This sheet forms the rotor core of a four-pole cage motor, turning at up to 5,000 rpm. Dimensions are from the shaft axis.

The stator around it has a 131 mm bore and 36 slots. The shaft seat is 55.05 mm in diameter, and the core is shrunk on warm. A 16 mm wide key stands in the shaft with its top 31.5 mm from the axis. It must pass 500 N m at peak.

Aluminium is cast through the stacked sheets to form the bars, at least 2,300 mm² in all. They must meet end rings that span radii 43 to 64.5 mm, and no metal may leak into the air gap. The flux alternates at slip frequency in service and faster when starting.

The stack is 220 mm long. At 0.5 mm a sheet that makes 176,000 sheets a year.

With 176,000 needed, the sheet is punched in a progressive die from 0.5 mm M400-50A.

The outside is 130 mm, which leaves a 0.5 mm air gap. The 55 mm bore is 0.05 mm under the shaft, for the shrink fit. The keyway is 16.1 mm wide and reaches 31.8 mm from the axis, so the key bears on its sides and clears the top by 0.3 mm.

There are 28 slots of about 90 mm², 2,520 mm² in all. The number differs from the stator's 36, so only four pairs can line up at once. Each slot has round ends, 6 mm wide at the top and 4 at the foot, which keeps iron between the bars toward the centre. It spans radii 45 to 64, inside the end rings.

A 1 mm bridge closes each slot and keeps the melt in. At 5,000 rpm the bar presses on it with 3.6 N per mm of length, about 11 MPa in bending.

The part in build123d (millimetres):

```python
"""Rotor lamination."""

import math
from build123d import *

sheet_t = 0.5
rotor_d = 130
core_seat = 55
bars, bar_top, bar_foot, bar_top_w, bar_foot_w = 28, 61, 47, 6, 4
key_w = 16
key_h = 10
key_depth = 6
key_play = 0.1


def polar(r, angle, centre=(0, 0)):
    return (centre[0] + r * math.cos(math.radians(angle)), centre[1] + r * math.sin(math.radians(angle)))


def bar():
    with BuildSketch() as s:
        lean = math.degrees(math.asin((bar_top_w - bar_foot_w) / 2 / (bar_top - bar_foot)))
        top, foot = [[polar(w / 2, way * (90 + lean), (r, 0)) for way in (1, -1)] for r, w in ((bar_top, bar_top_w), (bar_foot, bar_foot_w))]
        with BuildLine():
            ThreePointArc(top[0], (bar_top + bar_top_w / 2, 0), top[1])
            Line(top[1], foot[1])
            ThreePointArc(foot[1], (bar_foot - bar_foot_w / 2, 0), foot[0])
            Line(foot[0], top[0])
        make_face()
    return s.sketch


key_top = core_seat / 2 - key_depth + key_h + 0.3


def rotor_outline():
    with BuildSketch() as s:
        Circle(rotor_d / 2)
        Circle(core_seat / 2, mode=Mode.SUBTRACT)
        Rectangle(key_w + key_play, key_top, align=(Align.CENTER, Align.MIN), mode=Mode.SUBTRACT)
        slot = bar()
        with PolarLocations(0, bars):
            add(slot, mode=Mode.SUBTRACT)
    return s.sketch


with BuildPart() as p:
    extrude(rotor_outline(), sheet_t)

result = p.part
```
